A locked door at the back of a mailbox, which drops open to form a shelf.

- Datum: the pin of a piano hinge along the bottom; knuckle radius 3.2 mm. The hinge leaf, 279 × 25 × 1.5, is welded to the door's outside.
- Opening to cover: 276 wide, from 10 to 207 above the pin.
- Side walls 310.7 apart. A rain lip overhead ends 222 above the pin.
- Lock: a standard cam lock with a 19 mm body and flats 16 apart, axis 177 up, on the centreline, flats upright. The door is coated before the lock goes in.
- Two lugs for the stays, 24 mm wide, are welded inside at 70 up, 250 apart over their outer faces.
- Loads: 150 N at the top edge, with the door open and held by the stays, or locked and pried.
- Rain, salt. 1,500 a year.

Nothing here needs a bend, so the door is a flat plate, laser cut, with 6 mm corners. It is 305 mm wide, which leaves 2.8 mm to each wall and laps the opening by 14.5 a side. It runs from 4.2 above the pin, clear of the knuckles, to 220, which laps the opening's top by 13 and stays 2 below the rain lip.

Open, the door is a cantilever beyond the stays' lugs, whose upper edges are 82 above the pin. With 150 N at the top edge the moment there is 150 × 138 = 20.7 N m. In 3.4 mm steel that gives 20,700 / (305 × 3.4² / 6) = 35 MPa, against a yield of 140. The same thickness resists prying.

The lock's hole is a double D, 19.5 by 16.5 mm: the standard shape with 0.5 for the powder coat. Its flats keep the lock's body from turning with the key. Galvanised steel takes the welds and the coat.

CAD program (CadQuery, mm):

```python
"""Rear door, lying on its outer face; y counts up from the hinge pin, whose axis is at z = T10 / 2."""

import math

import cadquery as cq

T10 = 3.4
FLOOR_RIVET_Z = 8
KNUCKLE_R = 3.2
KNUCKLE_GAP = 1
HINGE_RIVET_IN = 18
DOOR_W = 305
DOOR_LOW = KNUCKLE_R + KNUCKLE_GAP
DOOR_R = 6
REAR_HINGE_Z = FLOOR_RIVET_Z + HINGE_RIVET_IN
REAR_DOOR_TOP = 220
HATCH_TOP = 233
LOCK_D = 19
LOCK_FLATS = 16
LOCK_PLAY = 0.5
LOCK_DROP = 30


def double_d(d, flats):
    x = flats / 2
    y = math.sqrt((d / 2) ** 2 - x**2)
    return (
        cq.Workplane("XY")
        .moveTo(x, y)
        .threePointArc((0, d / 2), (-x, y))
        .lineTo(-x, -y)
        .threePointArc((0, -d / 2), (x, -y))
        .close()
        .extrude(T10)
    )


door = (
    cq.Workplane("XY")
    .center(0, (DOOR_LOW + REAR_DOOR_TOP) / 2)
    .rect(DOOR_W, REAR_DOOR_TOP - DOOR_LOW)
    .extrude(T10)
    .edges("|Z")
    .fillet(DOOR_R)
    .cut(
        double_d(LOCK_D + LOCK_PLAY, LOCK_FLATS + LOCK_PLAY).translate(
            (0, HATCH_TOP - LOCK_DROP - REAR_HINGE_Z, 0)
        )
    )
)

result = door
```
